- Clamps the outer ring of a motor's front bearing in its aluminium seat, so that it can't creep or shift when the seat grows warm.
- Bearing: 35 outside, 11 wide (0 / -0.12). Only the outermost 2.5 mm of its face may be touched.
- Seat: 10.8 deep, within 0.03, so the ring stands 0.05 to 0.23 proud of the flange.
- Flange: three M3 threads on 21.5 radius, 120 degrees apart, tightened to 0.8 kN each over 5.5 washers. Its face is flat there, out to 27 radius.
- It lies in a bore of 55 diameter.
- Wanted: about 1 kN on the ring, whatever its height within that range. Thrust is 90 N.
- Vacuum, 180 °C bake-outs. 300 a year.

The ring's height varies by 0.18, and the force on it should hardly change with that. So the plate is a spring: 301 in spring temper, 1.5 thick, cut flat by laser and tumbled.

A band from 30.5 to 40 diameter covers the outer 2.25 of the ring. Three ears of 4.5 radius carry the screws and reach 26 from the axis, inside the 27.5 bore. When tightened, each ear comes down on its tip. The screw then stands 4 mm from the ring's edge and 4.5 from the tip, so the ring gets 0.8 x 4.5 / 8.5 = 0.42 kN from each, or 1.3 kN in all.

Bending across the 3.4 screw hole is 420 N x 4 mm on 5.6 x 1.5 mm, at most 800 MPa. Soft stainless would yield; spring temper takes it. Fillets of 2 ease the ears into the band.

The model, in OpenSCAD:

```openscad
// Bearing retainer.

$fn = 96;

CLEARANCE = 3.4;  // M3
RETAINER_T = 1.5;
RETAINER_ID = 30.5;
RETAINER_OD = 40;
RETAINER_EAR_R = 4.5;
RETAINER_FILLET = 2;
RETAINER_SCREW_R = 21.5;
RETAINER_ANGLES = [90, 210, 330];


module retainer_section() {
    difference() {
        offset(r = -RETAINER_FILLET) offset(delta = RETAINER_FILLET)
            union() {
                circle(d = RETAINER_OD);
                for (a = RETAINER_ANGLES)
                    rotate(a) hull() {
                        circle(r = RETAINER_EAR_R);
                        translate([RETAINER_SCREW_R, 0]) circle(r = RETAINER_EAR_R);
                    }
            }
        circle(d = RETAINER_ID);
        for (a = RETAINER_ANGLES)
            rotate(a) translate([RETAINER_SCREW_R, 0]) circle(d = CLEARANCE);
    }
}


linear_extrude(RETAINER_T) retainer_section();
```
